A flat connector panel closes the back of a robot's base and comes off for service. The joint has to keep out dust and splashing water (IP54).

- The panel seats on a cast rim. Half of the rim's outline, from the centre line and the robot's foot: (0, 10), (52, 12), (73, 75), (73, 204), (0, 206.5), with 14 mm corner radii.
- The rim's land runs from 0.9 to 4.9 mm inside that outline.
- The panel's edge lies about 1 mm inside that outline at the sides, but runs straight across at a height of 204 at the top and 13 at the bottom.
- Six M4 screws at (±49, 24), (±66, 100) and (±64, 196). Round each lies a steel spacer, 6 mm across and 0.8 mm thick, which sets the gap.
- Cast posts, 13 mm across, stand under the screws.
- The seal should stay on the panel when that is lifted off.
- It may stand out past the rim by no more than 0.5 mm.
- 1,500 a year.

The spacers fix the gap at 0.8 mm, so the seal only has to be thicker and soft. Closed-cell foam of 1.2 mm is squeezed by a third, enough to follow a milled rim without bowing the panel between screws.

It is one closed ring, stamped from sheet with a steel-rule die, so there is no joint to leak. The band is 5 mm wide and starts 1 mm inside the outline. It covers nearly the whole land. A panel with straight edges at 204 and 13 does not press on all of it: at the centre line it leaves 1.5 mm of the band bare at the top and 2 mm at the bottom. Only 2.4 and 1.9 mm of foam are squeezed on the land there, against 3.9 mm at the sides. No other band would help, as the land itself lies partly bare. The panel's designer is therefore asked to cut the panel to the band's outer line, 1 mm inside the outline all round with 13 mm corner radii. At the centre line its edge then lies at 205.5 at the top and 11 at the bottom, and 3.9 mm of foam are squeezed there too.

At each screw the foam widens to a ring 12 mm across with a 6 mm hole. The ring seals round the screw on its post, and the hole holds the spacer in place. At the two upper and two lower screws it stands out past the rim by up to 0.4 mm. The foam is self-adhesive and goes on the panel.

The model, in build123d:

```python
"""Box gasket."""

from build123d import *

BASE_WALL = 5.5
BOX_OUTLINE = [(0, 10), (52, 12), (73, 75), (73, 204), (0, 206.5)]  # half of the rear box, across and up
BOX_CORNER = 14
BOX_SCREWS = [(way * y, z) for y, z in ((49, 24), (66, 100), (64, 196)) for way in (-1, 1)]
GASKET_T = 1.2
BOX_SPACER = 6


def box_section(less=0):
    """The rear box seen from behind."""
    with BuildSketch() as outline:
        Polygon(*BOX_OUTLINE, *[(-u, v) for u, v in BOX_OUTLINE[-2:0:-1]], align=None)
        fillet([v for v in vertices() if abs(v.X) > 1], BOX_CORNER)
        if less:
            offset(amount=-less, kind=Kind.INTERSECTION)
    return outline.sketch


def box_gasket_outline():
    with BuildSketch() as gasket:
        add(box_section(1))
        add(box_section(BASE_WALL + 0.5), mode=Mode.SUBTRACT)
        with Locations(BOX_SCREWS):
            Circle(BOX_SPACER / 2 + 3)
            Circle(BOX_SPACER / 2, mode=Mode.SUBTRACT)
    return gasket.sketch


with BuildPart() as gasket:
    extrude(box_gasket_outline(), GASKET_T, dir=(0, 0, 1))

result = gasket.part
```
